At the back of a welding robot's base, this part closes the connector box and carries two Han 16 B sockets and the outlet of a grease drain. Taking the centre of the box's 256 × 116 mm opening as datum and looking from behind, the sockets stand upright 28 and 98 mm to the right, each needing a 35 × 82 cut-out and four M4 screws on 32 × 103; the drain's M10 nipple sits 70 to the left and 40 down. Eight M5 threads in the box lie at 45.3 and 136 mm to each side, 66 above and below; the box's face is 290 wide at its narrowest, and heavy plugs are pulled and trodden on in a dusty shop. The yearly need is 200.

The sockets' screws and the drain nipple need threads, and I don't want loose nuts inside a closed box. So the thickness follows from the thread: 4 mm of S235 gives an M4 screw 4 / 0.7 = 5.7 turns. The M10 nipple gets only 2.7, which is enough for a drain that carries no load.

The blank is 288 × 148 mm with 6 mm corners, and overlaps the opening by 16 mm all round. The laser cuts the outline, both cut-outs with 3 mm corners, and eight 5.5 mm holes for the M5 screws. The M4 and M10 threads are drilled and tapped in a jig, and the panel is then powder coated, with its threads and screw seats masked so that the screws earth it. The screw rows at 66 mm leave room for the sockets' flanges, which reach 56.5 from the middle. With eight screws, a pull on a plug is held close to where it acts.

CAD program (OpenSCAD, mm):

```openscad
// Connector panel.

$fn = 96;

M5_CLEARANCE = 5.5;

PANEL_T = 4;
PANEL_W = 288;
PANEL_H = 148;
PANEL_Z = 82;
PANEL_R = 6;
HAN_Y = [-28, -98];
HAN_PITCH = [32, 103];
HAN_CUTOUT = [35, 82];
HAN_CUTOUT_R = 3;
HAN_TAP = 4;
GREASE_PLUG = 10;
PANEL_DRAIN_AT = [70, 42];

module centred(size, r) {
    offset(r = r)
        square([size.x - 2 * r, size.y - 2 * r], center = true);
}

module bolt_square(size, d) {
    for (i = [-1, 1], j = [-1, 1])
        translate([i * size.x / 2, j * size.y / 2])
            circle(d = d);
}

module panel_holes() {
    for (u = [-1, -1 / 3, 1 / 3, 1], v = [-1, 1])
        translate([u * (PANEL_W / 2 - 8), v * (PANEL_H / 2 - 8)])
            circle(d = M5_CLEARANCE);
}

module connector_cutouts() {
    for (y = HAN_Y)
        translate([-y, 0]) {
            centred(HAN_CUTOUT, HAN_CUTOUT_R);
            bolt_square(HAN_PITCH, HAN_TAP);
        }
}

module panel_drain() {
    translate([-PANEL_DRAIN_AT.x, PANEL_DRAIN_AT.y - PANEL_Z])
        circle(d = GREASE_PLUG);
}

linear_extrude(PANEL_T)
    difference() {
        centred([PANEL_W, PANEL_H], PANEL_R);
        panel_holes();
        connector_cutouts();
        panel_drain();
    }
```
